This part holds the drive shaft of a robot's track, keeps the belt's pull off the gearmotor, and slides to tension the belt. Twenty a year, in dusty rooms.

All z run outward from the gearmotor's face.

- Gearmotor: pilot 39.95 across and 3 long; four M5 screws on a 70 mm circle.
- Hull plate: inner face at z = 14, 8 thick. Its slot is 44.2 wide. Two M6 screws, 32 above and below the axis, clamp the part through slots of their own. Travel is 18 mm forward and 2 back. In the running place the slots reach 40.1 mm from the axis and must stay covered.
- The shaft comes with its bearings pressed on: 25 x 37 x 7 at z = 7.5, and 15 x 32 x 9 at z = 31. A 20 x 28 x 4 seal sits outside them.
- An M6 jack screw pulls from the rear at z = 7.
- The wheel hub turns round the outer end: bore 46, closed at z = 47.
- Belt pull: 600 N at z = 44.
- The hull floor lies 42 below the axis.

Everything here hangs on two bearing seats in line. I turn the part from 6061 bar and let the bores step down from the motor's side, 40, 37, 32 and 28 mm, so that pilot and seats are cut in one chucking. The shaft then enters from that side with both bearings on it, and a circlip in a 39 mm groove keeps it there.

The bearings' middles lie 24.5 mm apart. The outer one takes 600 x 33 / 24.5 = 808 N and the inner one 208 N. The pull stands still against the outer rings, so these may slide: the seats are 37.01 and 32.01 mm.

A 44 mm nose fits the slot and leaves 6 mm of wall round the smaller bearing. It ends at 45.5 mm, 1.5 short of the hub. The flange is 86 mm across. When the part is drawn 2 mm back to tension the belt, the slots reach 42.1 mm from the axis: 1.1 mm past the rim of an 82 mm flange, which would let dust into the hull. The rim is chamfered by 0.5 mm, so the 86 mm flange covers the slots by 0.4 mm there, and by 2.4 mm in the running place. I mill flats on it 41 mm from the axis above, below and at the rear, so that it clears the hull floor by 1 mm and needs no more room on those sides than an 82 mm flange. At 14 mm thick it gives the clamping screws full M6 threads and has room for the jack screw's thread in its edge.

CAD program (CadQuery, mm):

```python
"""Drive carrier."""

import math
import cadquery as cq

WHEEL_PCD = 64
CARRIER_D, CARRIER_T, NOSE_D, NOSE_END, MOTOR_PCD = 86, 14, 44, 191.5, 70
CARRIER_FLAT = 41  # from the axis to the flange's flats
DRIVE_INNER_Y = 153.5
DRIVE_OUTER_Y = 177
HULL_Y = 168
SIDE_T = 8
SIDE_IN = HULL_Y - SIDE_T
COARSE = {3: 0.5, 4: 0.7, 5: 0.8, 6: 1, 8: 1.25}
SLIDE_FIT = {15: 14.99, 20: 19.99, 25: 24.99, 32: 32.01, 37: 37.01}  # g6 on shafts, H7 in bores
SIDES = (1, -1)


def half_section(*corners):
    """The half section of a round piece from (diameter, z) corners; a third number is the corner's chamfer."""
    spots, points = [cq.Vector(c[0] / 2, c[1]) for c in corners], []
    for i, (corner, here) in enumerate(zip(corners, spots)):
        near = (spots[i - 1], spots[(i + 1) % len(spots)])
        points += [here + (p - here).normalized() * corner[2] for p in near] if len(corner) > 2 else [here]
    return cq.Workplane("XZ").polyline(points).close()


CARRIER_SCREWS = [(0, s * WHEEL_PCD / 2) for s in SIDES]
CARRIER_Y = SIDE_IN - CARRIER_T

inner, outer, end = (y - CARRIER_Y for y in (DRIVE_INNER_Y, DRIVE_OUTER_Y + 9, NOSE_END))
large, small = SLIDE_FIT[37], SLIDE_FIT[32]

part = half_section(
    (40, 0, 0.5), (CARRIER_D, 0, 0.5), (CARRIER_D, CARRIER_T, 0.5), (NOSE_D, CARRIER_T),
    (NOSE_D, end, 1), (28, end, 0.5), (28, outer), (small, outer),
    (small, inner + 8.5, 0.5), (large, inner + 8.5), (large, inner), (39, inner),
    (39, inner - 1.6), (large, inner - 1.6), (large, 3.5, 0.5), (40, 3.5),
).revolve(360, (0, 0, 0), (0, 1, 0))

# flats at the rear, above and below
part = part.intersect(
    cq.Workplane("XY")
    .box(CARRIER_D, 2 * CARRIER_FLAT, 2 * CARRIER_D)
    .translate((CARRIER_D / 2 - CARRIER_FLAT, 0, 0))
)

part = part.cut(
    cq.Workplane("XY").polarArray(MOTOR_PCD / 2, 45, 360, 4).circle(5 / 2).extrude(CARRIER_T)
)
part = part.cut(cq.Workplane("XY").pushPoints(CARRIER_SCREWS).circle(6 / 2).extrude(CARRIER_T))

# for the jack screw
rear = cq.Workplane("YZ", origin=(-CARRIER_FLAT, 0, CARRIER_T / 2))
part = part.cut(rear.circle(6 / 2).extrude(15))
part = part.cut(rear.circle(round(6 - COARSE[6], 1) / 2).extrude(15 + math.ceil(3 * COARSE[6])))

result = part
```
